Below the door of a benchtop vacuum oven, a strip carries the controls and closes the cabinet's front. The datum is a point on its front face, on the centreline, 29 mm above the cabinet floor.

It fits between bezel edges 264 mm apart and, at its top, recess walls 263 mm apart. Its top, at 30.5, is also the floor of the door recess, whose rear panel stands 24 mm behind the face. The cabinet floor has 4.8 mm screw holes at x ±118, 25 mm behind the face.

It carries:
- a switch at x -14 and a lamp at x 14, each snapping into an 18 x 30 opening and gripping 2.2 mm in all
- a 1 mm faceplate in front, included in that grip
- a thermostat behind, x 68, with a 6 mm spindle and M4 threads 14 mm above and below
- a terminal block behind, centred at x -71, height -13, with M3 threads 16 mm to either side
- a welded M4 x 12 earth stud behind, at x 100, height 0, for the wire that bonds the strip to the cabinet's earth, as switch, thermostat and terminal block carry 120 V mains.

Loads are finger pressure only, and the place stays cool. No screw of its own should show in front. Annual need: 600.

One C-shaped fold does three jobs here: face, recess floor and foot. The 59.5 mm high face carries the controls. The top flange runs back 23.4 mm and stops 0.6 mm short of the recess panel. The bottom flange is 32 mm deep and lies on the cabinet floor. Both flanges stiffen the face against a finger on the switch.

The material is 1.2 mm DC01, laser cut, bent and powder coated. With the 1 mm faceplate it makes the 2.2 mm that switch and lamp grip. Their two openings leave a 10 mm web between them. The earth stud needs no hole and is not in the program. It is welded on before coating, with its thread and collar masked, so that the earth wire's ring meets bare metal.

At 262.4 mm wide, the strip has 0.3 mm clearance to each recess wall. Two 3.2 mm holes in the bottom flange take 4.2 mm tapping screws from under the cabinet, so none shows in front. They lie 7 mm from the flange's rear edge. The spindle hole is 10 mm, which leaves 2 mm all round, while 4.5 and 3.4 mm holes pass the thermostat's and terminal block's screws.

The part in CadQuery (millimetres):

```python
"""Control strip."""

import cadquery as cq

RECESS_W = 263
RECESS_D = 24
STRIP_H = 61
SHEET = 1.2
BASE_T = 1.5
STRIP_SCREWS = [(x, 25) for x in (-118, 118)]
SWITCH_X, LAMP_X, KNOB_X, CUTOUT = -14, 14, 68, (18, 30)
BLOCK_X, BLOCK_Z, BLOCK_SCREWS = -71, -13, (-16, 16)
THERMOSTAT_SCREWS = (-14, 14)

control_holes = (
    cq.Workplane("XY")
    .pushPoints([(SWITCH_X, 0), (LAMP_X, 0)])
    .rect(*CUTOUT)
    .pushPoints([(KNOB_X, 0)])
    .circle(5)
    .pushPoints([(KNOB_X, y) for y in THERMOSTAT_SCREWS])
    .circle(2.25)
    .pushPoints([(BLOCK_X + x, BLOCK_Z) for x in BLOCK_SCREWS])
    .circle(1.7)
    .extrude(-SHEET)
)

top, low = STRIP_H / 2, BASE_T - STRIP_H / 2
radius = 2 * SHEET

# Section of a folded sheet. The inside radius is one thickness.
strip = (
    cq.Workplane("YZ", origin=(0.3 - RECESS_W / 2, 0, 0))
    .moveTo(top, 0.6 - RECESS_D)
    .lineTo(top, -radius)
    .tangentArcPoint((-radius, radius))
    .lineTo(low + radius, 0)
    .tangentArcPoint((-radius, -radius))
    .lineTo(low, -32)
    .lineTo(low + SHEET, -32)
    .lineTo(low + SHEET, -radius)
    .tangentArcPoint((SHEET, SHEET))
    .lineTo(top - radius, -SHEET)
    .tangentArcPoint((SHEET, -SHEET))
    .lineTo(top - SHEET, 0.6 - RECESS_D)
    .close()
    .extrude(RECESS_W - 0.6)
)

screw_holes = (
    cq.Workplane("XZ", origin=(0, low, 0))
    .pushPoints([(x, -y) for x, y in STRIP_SCREWS])
    .circle(1.6)
    .extrude(-2 * SHEET)
)

result = strip.cut(control_holes).cut(screw_holes)
```
